This part closes the foot of an etcher's pumping well and carries the hollow stem under the electrode. Datum: the lower face of the well's flange, and its axis.

- Flange: 292 outside, bore 248, twelve M6 threads 9.6 deep on a 276 circle, the first at 15°.
- Stem: 304L tube, 169 outside and 164 inside, starting at the datum face. It must stand on the axis and be vacuum-tight.
- Six M6 cap screws (heads 10 across) on a 136 circle at the stem's top are put in from below, through this part.
- Below hang a service plate, 174 across, on four M4 on 160, and an RF matcher on four M6 on 220, all at 45°.

There is vacuum between stem and well, and room air inside the stem and below. Air pushes the part and its stem upward with about 5 kN. We need 30 a year.

The plate must seal, centre the stem and let screws pass. I turn it from 304L, which welds to the stem without a change of alloy. It is 292 across and 14 thick.

A spigot of 247.8, 3 high, enters the well, and a socket of 169.2 inside it takes the stem. Seal face, spigot and socket come from one chucking, so the stem stands true to the well.

The groove for a 255 x 4 O-ring is 3 deep, a squeeze of 25%. It lies inside the screw circle, so the twelve holes stay in air. Their counterbores are 6 deep and leave 8 under the heads. Air pressure closes this joint, so the screws only carry it when vented.

The bore of 148 passes screw heads that reach out to 146. The threads underneath are blind, 8 deep for M4 and 10 for M6, so none opens a leak.

CAD program (CadQuery, mm):

```python
"""Bottom plate. Its underside lies on z = 0, so the datum, the lower face of the well's flange, is at z = 14."""

import math
import cadquery as cq


def circle_of(d, count, start=0):
    return [(d / 2 * math.cos(a), d / 2 * math.sin(a)) for a in (math.radians(start + 360 * k / count) for k in range(count))]


CLEARANCE = {3: 3.4, 4: 4.5, 5: 5.5, 6: 6.6, 8: 9}
COUNTERBORE = {3: 6.5, 4: 8, 5: 10, 6: 11, 8: 15}
SEAL_GROOVE = {2: (2.7, 1.5), 3: (4, 2.3), 3.5: (4.6, 2.6), 4: (5.2, 3), 5: (6.5, 3.8)}  # cord: width, depth
LEAD_IN, PILOT, PILOT_PLAY, SOCKET_PLAY = 0.5, 3, 0.1, 0.2  # chamfer; a spigot's height and play; a tube's play in its weld socket
BOTTOM_SEAL = (255, 4)
WELL_D = 254
WELL_WALL = 3
FLANGE_T = 14
BOTTOM_D = 292
WELL_BORE = WELL_D - 2 * WELL_WALL
BOTTOM_SCREWS = circle_of(276, 12, 15)
BOTTOM_SUNK = 6
BIAS_MATCHER_SCREWS, BIAS_MATCHER_TAPPED = circle_of(220, 4, 45), 10  # the RF matcher hangs here
STEM_FOOT = 169
SERVICE_SCREWS = circle_of(160, 4, 45)
STEM_FOOT_BORE = 148

plate = cq.Workplane("XY").circle(BOTTOM_D / 2).extrude(FLANGE_T).edges("%CIRCLE").chamfer(1)

# A spigot that centres the piece in a hole of its neighbour.
plate = (
    plate.faces(">Z").workplane()
    .circle(WELL_BORE / 2 - PILOT_PLAY).extrude(PILOT)
    .faces(">Z").edges().chamfer(LEAD_IN)
)
plate = plate.faces(">Z").workplane().cboreHole(STEM_FOOT_BORE, STEM_FOOT + SOCKET_PLAY, PILOT)

# The ring hugs the groove's inner wall.
seal_d, cord = BOTTOM_SEAL
width, depth = SEAL_GROOVE[cord]
seal_groove = (
    cq.Workplane("XY", origin=(0, 0, FLANGE_T))
    .circle(seal_d / 2 + width).circle(seal_d / 2)
    .extrude(-depth)
)
plate = plate.cut(seal_groove)

plate = (
    plate.faces("<Z").workplane(origin=(0, 0, 0))
    .pushPoints(BOTTOM_SCREWS).cboreHole(CLEARANCE[6], COUNTERBORE[6], BOTTOM_SUNK)
)

# Tapped holes, drawn at the thread's major diameter.
plate = plate.faces("<Z").workplane(origin=(0, 0, 0)).pushPoints(SERVICE_SCREWS).hole(4, 8)
plate = plate.faces("<Z").workplane(origin=(0, 0, 0)).pushPoints(BIAS_MATCHER_SCREWS).hole(6, BIAS_MATCHER_TAPPED)

result = plate
```
